Three of these stand on the front plate of a clock movement and carry a bridge in which the pivots of four arbors run.

- Plate and bridge are both 1.52 mm thick.
- The bridge's back is 10 mm in front of the plate's face.
- The bridge has 4.00 mm reamed holes, and these alone place it sideways. It must lift off for service, and go back with its pivots in line.
- M2.5 x 5 screws with 5 mm heads hold the bridge. One of them also holds a 0.91 mm end plate.
- The part stays on the plate for good, and mustn't turn when its screw is tightened.
- No more than 1 mm may stand out behind the plate.
- They are in view.

At three to a clock, 3,000 are needed a year.

The bridge comes off and the post doesn't, so the two ends differ.

At the plate, a 3.03 mm seat is pressed into a 3 mm hole, and a 0.5 mm lip behind is spread to 3.6 mm. The 5.5 mm body gives the shoulder that it pulls against. This asks for a ductile brass; a free-machining one could crack at the lip. I turn the post from cartridge brass and stake it.

At the bridge, a 3.96 mm spigot fits the 4.00 mm hole with 0.04 mm of play, which puts the pivots back in line. The spigot is 1.4 mm high, 0.12 mm less than the bridge, so the screw clamps the bridge and not the post.

The M2.5 hole is 7 mm deep, so the 5 mm screw can't touch bottom.

The part in OpenSCAD (millimetres):

```openscad
// Bridge post.

$fn = 96;

TIGHT = 0.03;
PLAY = 0.04;
STAKE = 0.5;   // height of a lip that is staked over a wheel or plate
SPREAD = 0.6;  // what the staked lip adds to the diameter
PLATE_T = 1.52;
BRIDGE_GAP = 10;
CHAMFER = 0.2;
eps = 0.01;

// Cutter for a blind hole down the z of a place, with the drill's point below its depth.
module drill(place, d, depth) {
    translate(place)
        rotate_extrude()
            polygon([
                [0, eps],
                [d / 2, eps],
                [d / 2, -depth],
                [0, -depth - 0.3 * d]
            ]);
}

module post() {
    difference() {
        rotate_extrude()
            polygon([
                [0, -PLATE_T - STAKE],
                [(3 + SPREAD) / 2 - CHAMFER, -PLATE_T - STAKE],
                [(3 + SPREAD) / 2, -PLATE_T - STAKE + CHAMFER],
                [(3 + SPREAD) / 2, -PLATE_T],
                [(3 + TIGHT) / 2, -PLATE_T],
                [(3 + TIGHT) / 2, 0],
                [5.5 / 2, 0],
                [5.5 / 2, BRIDGE_GAP],
                [(4 - PLAY) / 2, BRIDGE_GAP],
                [(4 - PLAY) / 2, BRIDGE_GAP + 1.4 - CHAMFER],
                [(4 - PLAY) / 2 - CHAMFER, BRIDGE_GAP + 1.4],
                [0, BRIDGE_GAP + 1.4]
            ]);
        drill([0, 0, BRIDGE_GAP + 1.4], 2.5, 7);
    }
}

post();
```
